Central body of a duct crawler, between two 97 mm wheels. Datum: middle of the axle; x left, y back, z up.
- Two gear motors, facing opposite ways: left at y 16.6, right at y −16.6, both z −9.6. Gearbox 32 dia × 26, then 28 dia × 50.
- Their mounting plates, 71.9 dia × 5, seat at x ±40; two M3 at z ±32, one 3 mm dowel.
- End covers seal at x ±43.5 round the plates; four M3 each on 66 dia.
- Front plate 81 × 40, seat at y −36.5, M3 on 62 × 34.
- Tail 61 wide, seat at y 36: spigot 20 dia at z 8, a dowel, four M4 at x ±17, z 2.5 and 16.5. It pulls 300 N straight back along the spigot's axis.
- Circuit board 53 × 41, holes 46 × 20, lifted out upwards. Lid 62 × 55, seat at z 30, M3 on 54.5 × 47.5.
- Accessories screw on below.
- Dust-tight, light; 100 a year.

Everything locates on this piece, so I make it in one: 90 mm aluminium bar, turned to 84 and 87 long, hollowed from both ends and milled on four sides. At 100 a year a casting tool isn't worth buying, and the seats would need machining anyway.

The end bores are 72 mm, with an O-ring groove out to 76, which leaves 4 mm of ring. The motors lie in 33 and 29 mm bores that open into one common room, 54 × 26. A gearbox bore leaves 2.9 mm of wall to the tail's seat.

Flats 62.5 wide are milled at z ±30 for the lid above and accessories below; the ends stay full rings. The hatch is 54 × 48, and a 7 mm ledge at each end carries the board at z 12. The tail pulls at z 8, so its lower two M4 threads take 300 × 8.5 / 14 / 2 = 91 N each, and its upper two 59 N. The lower two break into the room, and the front plate's lower two M3 into the right motor's bores, so all four screws need sealant. Red anodising, with masking.

The model, in CadQuery:

```python
"""Barrel."""

import math
import cadquery as cq

EDGE = 0.5  # edge break and lead-in
REAMING = 0.2  # what a drill leaves for the reamer
PRESS = 0.02  # what a dowel is tight in its hole
PITCHES = {2: 0.4, 2.5: 0.45, 3: 0.5, 4: 0.7}  # ISO coarse threads
PILOT_BEYOND = 3  # pitches that a blind hole is drilled past its thread
O_GROOVE_W = 2
O_GROOVE_DEEP = 1.15
BARREL_D, BARREL_L = 84, 87
BARREL_END = BARREL_L / 2
SLOT_W, SLOT_Z = 62.5, 30  # seats for the lid above and for accessories below
TAIL_SEAT = 36
ROOM_W, ROOM_TOP, ROOM_FLOOR, ROOM_R = 54, 8, -18, 8  # the room for the motors
HATCH_L, HATCH_W, HATCH_R = 54, 48, 12  # the way to the board, its fuses and all its plugs, shut by the lid
LEDGE_Z, LEDGE_GAP, LEDGE_R, HATCH_FLOOR = 12, 40, 7, 4  # the board lies on a ledge at each end of the hatch
MOTOR_PLAY = 1
WINDOW_W, WINDOW_H, WINDOW_R = 50, 33.2, 4.5  # behind the front plate
ACCESSORY_HOLES, ACCESSORY_THREAD = [(x, y) for x in (-10, 10) for y in (-25, 0, 25)], 4.5
MODULE = 0.8
PINION_TEETH = 19
GEAR_TEETH = 29
CENTRES = MODULE * (PINION_TEETH + GEAR_TEETH) / 2
MOTOR_ANGLE = -30
GEARBOX_D = 32
GEARBOX_L = 26
CAN_D = 28
PLATE_D = 72
PLATE_X = 40
PLATE_SCREWS = [(0, 32), (0, -32)]
DOWEL_AT = (31, 11)
DOWEL_D = 3
DOWEL_DEEP = 4.5
END_THREAD = 5.8
COVER_PCD = 66
COVER_ANGLES = (60, 120, 250, 290)
FRONT_W = 81
FRONT_H = 40
FRONT_R = 3
FRONT_SEAT = 36.5
SEAT_PLAY = 0.3
FRONT_SCREWS = (62, 34)
FRONT_THREAD = 9
BOARD_HOLES = (46, 20)
BASE_SCREWS, BASE_THREAD = (54.5, 47.5), 8.5  # blind, outside the hatch's O-ring
SPIGOT_D = 20
SPIGOT_WAY = 13
TAIL_SCREWS = [(x, z) for z in (16.5, 2.5) for x in (-17, 17)]
TAIL_DOWEL = (17, 9.5)
TAIL_THREAD = 7.7
TETHER_Z = 8


def polar(radius, angle):
    return radius * math.cos(math.radians(angle)), radius * math.sin(math.radians(angle))


def corners(width, height):
    return [(x * width / 2, y * height / 2) for x, y in ((1, 1), (-1, 1), (-1, -1), (1, -1))]


def facing(origin, way, x_dir=(1, 0, 0)):
    return cq.Plane(origin=origin, xDir=x_dir, normal=way)


def rounded(width, height, radius):
    return cq.Sketch().rect(width, height).vertices().fillet(radius)


def drilled(body, plane, points, d, depth):
    """A hole down from each point on the plane."""
    return body.cut(cq.Workplane(plane).pushPoints(points).circle(d / 2).extrude(-depth))


def tapped(body, plane, points, d, depth):
    """A blind thread down from each point on the plane, with its pilot."""
    body = drilled(body, plane, points, d, depth)
    return drilled(body, plane, points, d - PITCHES[d], depth + PILOT_BEYOND * PITCHES[d])


MOTOR_AT = polar(CENTRES, MOTOR_ANGLE)
COVER_SCREWS = [polar(COVER_PCD / 2, angle) for angle in COVER_ANGLES]


def round_the_hatch(offset):
    """Length, width and corner radius of a line beside the hatch's wall."""
    return HATCH_L + 2 * offset, HATCH_W + 2 * offset, HATCH_R + offset


barrel = (
    cq.Workplane("YZ", origin=(-BARREL_END, 0, 0))
    .circle(BARREL_D / 2)
    .extrude(BARREL_L)
    .faces("<X or >X")
    .edges()
    .chamfer(EDGE)
)
slot = cq.Workplane("XY").box(SLOT_W, BARREL_D, BARREL_D - SLOT_Z, centered=(True, True, False))
barrel = barrel.cut(slot.translate((0, 0, SLOT_Z))).cut(slot.translate((0, 0, -BARREL_D)))
barrel = barrel.cut(
    cq.Workplane("XY")
    .box(SLOT_W, BARREL_D, 2 * BARREL_D, centered=(True, False, True))
    .translate((0, TAIL_SEAT, 0))
)
front = facing((0, -FRONT_SEAT, 0), (0, -1, 0))
barrel = barrel.cut(
    cq.Workplane(front)
    .placeSketch(rounded(FRONT_W + SEAT_PLAY, FRONT_H + SEAT_PLAY, FRONT_R + SEAT_PLAY / 2))
    .extrude(BARREL_D)
)

# One room runs through for both motors
barrel = barrel.cut(
    cq.Workplane("YZ", origin=(-BARREL_END, 0, (ROOM_TOP + ROOM_FLOOR) / 2))
    .placeSketch(rounded(ROOM_W, ROOM_TOP - ROOM_FLOOR, ROOM_R))
    .extrude(BARREL_L)
)
barrel = barrel.cut(
    cq.Workplane("YZ", origin=(-BARREL_END, 0, 0))
    .pushPoints([MOTOR_AT, (-MOTOR_AT[0], MOTOR_AT[1])])
    .circle((CAN_D + MOTOR_PLAY) / 2)
    .extrude(BARREL_L)
)
for side in (1, -1):  # left, right
    end = facing((side * BARREL_END, 0, 0), (side, 0, 0), (0, side, 0))
    barrel = drilled(barrel, end, [(0, 0)], PLATE_D, BARREL_END - PLATE_X)
    barrel = drilled(barrel, end, [(0, 0)], PLATE_D + 2 * O_GROOVE_W, O_GROOVE_DEEP)
    seat = facing((side * PLATE_X, 0, 0), (side, 0, 0), (0, side, 0))
    barrel = drilled(barrel, seat, [MOTOR_AT], GEARBOX_D + MOTOR_PLAY, GEARBOX_L + MOTOR_PLAY)
    barrel = tapped(barrel, seat, COVER_SCREWS + PLATE_SCREWS, 3, END_THREAD)
    barrel = drilled(barrel, seat, [DOWEL_AT], DOWEL_D - PRESS, DOWEL_DEEP)
    barrel = drilled(barrel, seat, [DOWEL_AT], DOWEL_D - REAMING, DOWEL_DEEP + 1)

barrel = barrel.cut(
    cq.Workplane(front)
    .placeSketch(rounded(WINDOW_W, WINDOW_H, WINDOW_R))
    .extrude(MOTOR_AT[0] - FRONT_SEAT)
)
barrel = tapped(barrel, front, corners(*FRONT_SCREWS), 3, FRONT_THREAD)

tail = facing((0, TAIL_SEAT, 0), (0, 1, 0))  # its y runs down
barrel = drilled(barrel, tail, [(0, -TETHER_Z)], SPIGOT_D, SPIGOT_WAY)
barrel = drilled(barrel, tail, [(0, -TETHER_Z)], SPIGOT_D + 2 * O_GROOVE_W, O_GROOVE_DEEP)
barrel = tapped(barrel, tail, [(x, -z) for x, z in TAIL_SCREWS], 4, TAIL_THREAD)
tail_dowel = [(TAIL_DOWEL[0], -TAIL_DOWEL[1])]
barrel = drilled(barrel, tail, tail_dowel, DOWEL_D - PRESS, DOWEL_DEEP)
barrel = drilled(barrel, tail, tail_dowel, DOWEL_D - REAMING, DOWEL_DEEP + 1)

top = facing((0, 0, SLOT_Z), (0, 0, 1))
for outline, floor in (
    (round_the_hatch(O_GROOVE_W), SLOT_Z - O_GROOVE_DEEP),
    (round_the_hatch(0), LEDGE_Z),
    ((LEDGE_GAP, HATCH_W, LEDGE_R), HATCH_FLOOR),
):
    barrel = barrel.cut(cq.Workplane(top).placeSketch(rounded(*outline)).extrude(floor - SLOT_Z))
barrel = tapped(barrel, top, corners(*BASE_SCREWS), 3, BASE_THREAD)
ledge = facing((0, 0, LEDGE_Z), (0, 0, 1))
barrel = drilled(barrel, ledge, corners(*BOARD_HOLES), 2.5, LEDGE_Z - ROOM_TOP)
bottom = facing((0, 0, -SLOT_Z), (0, 0, -1))
barrel = tapped(barrel, bottom, ACCESSORY_HOLES, 3, ACCESSORY_THREAD)

result = barrel
```
